Please design the backbone of a 150 mm display dragonfly. It is head, thorax and tail in one, and it carries the wings. Six a year.

Measure from the thorax's middle, with the tail positive. Five pins enter from the back on the centreline: 1.6 mm ones at −16 and +16, and 2 mm ones at −6, +6 and +20.5. Each has a collar 1 mm wider than its pin, with a 0.2 mm land and then a 45° cone 0.5 mm high. The collar must end flush with the back. The pins are glued.

Two wing roots lie flat on the inner face from −22.5 to +22.5. The wings start to bend 4 mm either side of the centreline and must not touch the body there. Nuts on the two thin pins pull with about 15 N each.

Visitors should see through it and recognise a dragonfly. Expect knocks of 1.5 N on the tail tip. It works indoors, next to 3.5 kV.

The spine must insulate, be clear and hold five pins square, so it is 2.5 mm acrylic sheet. A laser cuts the outline, and the holes are drilled and countersunk afterwards, because the collars need true conical seats.

- **Thorax:** 7 mm wide, which leaves 0.5 mm to each wing's bend.
- **Holes:** 0.1 mm over the pins for glue. The 90° countersinks are 1.4 mm wider than the pins, so each cone seats with its collar flush and a small groove round the land takes spare glue.
- **Head:** two 7.2 mm eyes, 14.8 mm over both, and a round mouth. The nicks between them are rounded to 0.3 mm.
- **Tail:** it narrows to a 3.7 mm waist, its corners rounded to 2 mm, swells to 8 mm and ends in a 1.5 mm radius.

The waist is the weak section, and its corners decide what it bears. Left sharp, they would make it 3.6 mm wide. At 1.5 N on the tip, 92 mm away, it would carry 1.5 × 92 / 3.75 = 37 MPa, about a third of acrylic's flexural strength of 115 MPa. But a sharp corner can raise the stress two to three times, to 74–111 MPa, which leaves a brittle sheet next to nothing in hand. So the corners on both sides of the waist are rounded to 2 mm. That also widens it to 3.7 mm, where it carries 1.5 × 91 / 3.9 = 35 MPa, and keeps the rise below about 1.5 and the stress below 53 MPa, less than half the strength.

CAD program (FreeCAD, mm):

```python
"""Spine. Its back is z = 0, where the pins' collars lie flush."""

import math

import FreeCAD as App
import Part
from FreeCAD import Vector

PLATE_T, BODY_W = 2.5, 7
NOSE_X, TAIL_X = -32, 118
MOUTH_R = 2.6
EYE_X, EYE_Y, EYE_R = -27.3, 3.8, 3.6
THORAX_END, WAIST_X, WAIST_W = 21.5, 26, 3.6
TAIL_W, TIP_R = 8, 1.5  # with its corners rounded, the waist bears over 3 N on the tip; a knock at 1 m/s gives 1.5 N before the light body gives way
NICK_R, WAIST_R = 0.3, 2  # the waist's radius fills its corners, and so widens it from 3.6 to 3.7
TERMINAL_X, PEG_X, REAR_X = 16, 6, 20.5
TERMINAL_D = 1.6
PEG_D = 2
COLLAR, COLLAR_LAND = 0.5, 0.2
GLUE_GAP = 0.1
ENDS, PEGS = (-TERMINAL_X, TERMINAL_X), (-PEG_X, PEG_X, REAR_X)
PINS = {x: TERMINAL_D for x in ENDS} | {x: PEG_D for x in PEGS}


def on_circle(centre, radius, towards):
    """Point of a circle in the direction of another point."""
    return centre + (towards - centre).normalize() * radius


def short_arc(centre, radius, start, end):
    """Arc of less than half a turn about a centre."""
    return Part.Arc(start, on_circle(centre, radius, (start + end) * 0.5), end).toShape()


def fillet_centre(c1, r1, c2, r2, radius):
    """Centre of a fillet that touches two circles from outside, left of the line from c1 to c2."""
    r1, r2 = r1 + radius, r2 + radius
    d = (c2 - c1).Length
    u = (c2 - c1) * (1 / d)
    along = (r1**2 - r2**2 + d**2) / (2 * d)
    return c1 + u * along + Vector(-u.y, u.x, 0) * math.sqrt(r1**2 - along**2)


def spine_outline():
    """Head with two eyes and a mouth, straight thorax, narrow waist and lance-shaped tail."""
    # head
    mouth = Vector(NOSE_X + MOUTH_R, 0, 0)
    eye = Vector(EYE_X, EYE_Y, 0)
    cheek = fillet_centre(mouth, MOUTH_R, eye, EYE_R, NICK_R)
    mouth_end = on_circle(mouth, MOUTH_R, cheek)
    eye_start = on_circle(eye, EYE_R, cheek)

    nape_y = BODY_W / 2 + NICK_R
    nape_x = EYE_X + math.sqrt((EYE_R + NICK_R) ** 2 - (nape_y - EYE_Y) ** 2)
    nape = Vector(nape_x, nape_y, 0)
    eye_end = on_circle(eye, EYE_R, nape)
    flank_start = Vector(nape_x, BODY_W / 2, 0)
    flank_end = Vector(THORAX_END, BODY_W / 2, 0)

    # waist and tail
    drop = (BODY_W - WAIST_W) / 2
    shoulder_r = ((WAIST_X - THORAX_END) ** 2 + drop**2) / (2 * drop)
    shoulder = Vector(THORAX_END, BODY_W / 2 - shoulder_r, 0)
    tail_mid = Vector((WAIST_X + TAIL_X) / 2, TAIL_W / 2, 0)
    tail_end = Vector(TAIL_X - TIP_R, TIP_R, 0)
    tail = Part.Arc(Vector(WAIST_X, WAIST_W / 2, 0), tail_mid, tail_end).toShape().Curve
    waist = fillet_centre(shoulder, shoulder_r, tail.Center, tail.Radius, WAIST_R)
    shoulder_end = on_circle(shoulder, shoulder_r, waist)
    tail_start = on_circle(tail.Center, tail.Radius, waist)

    side = [
        short_arc(cheek, NICK_R, mouth_end, eye_start),
        Part.Arc(eye_start, Vector(EYE_X, EYE_Y + EYE_R, 0), eye_end).toShape(),
        short_arc(nape, NICK_R, eye_end, flank_start),
        Part.LineSegment(flank_start, flank_end).toShape(),
        short_arc(shoulder, shoulder_r, flank_end, shoulder_end),
        short_arc(waist, WAIST_R, shoulder_end, tail_start),
        Part.Arc(tail_start, tail_mid, tail_end).toShape(),
    ]
    other_side = [e.mirror(Vector(0, 0, 0), Vector(0, 1, 0)) for e in side]
    nose = Part.Arc(Vector(mouth_end.x, -mouth_end.y, 0), Vector(NOSE_X, 0, 0), mouth_end).toShape()
    tip = Part.Arc(tail_end, Vector(TAIL_X, 0, 0), Vector(tail_end.x, -tail_end.y, 0)).toShape()
    edges = Part.sortEdges([nose] + side + [tip] + other_side)[0]
    return Part.Face(Part.Wire(edges))


outline = spine_outline()
play = GLUE_GAP
sunk = COLLAR + COLLAR_LAND

plate = outline.extrude(Vector(0, 0, -PLATE_T))
for x, d in PINS.items():
    sink_r = d / 2 + sunk
    plate = plate.cut(Part.makeCylinder((d + play) / 2, PLATE_T + 2, Vector(x, 0, -PLATE_T - 1)))
    # 90 degree countersink, as deep as its radius
    plate = plate.cut(Part.makeCone(0, sink_r, sink_r, Vector(x, 0, -sink_r)))

result = plate
Part.show(result)
```
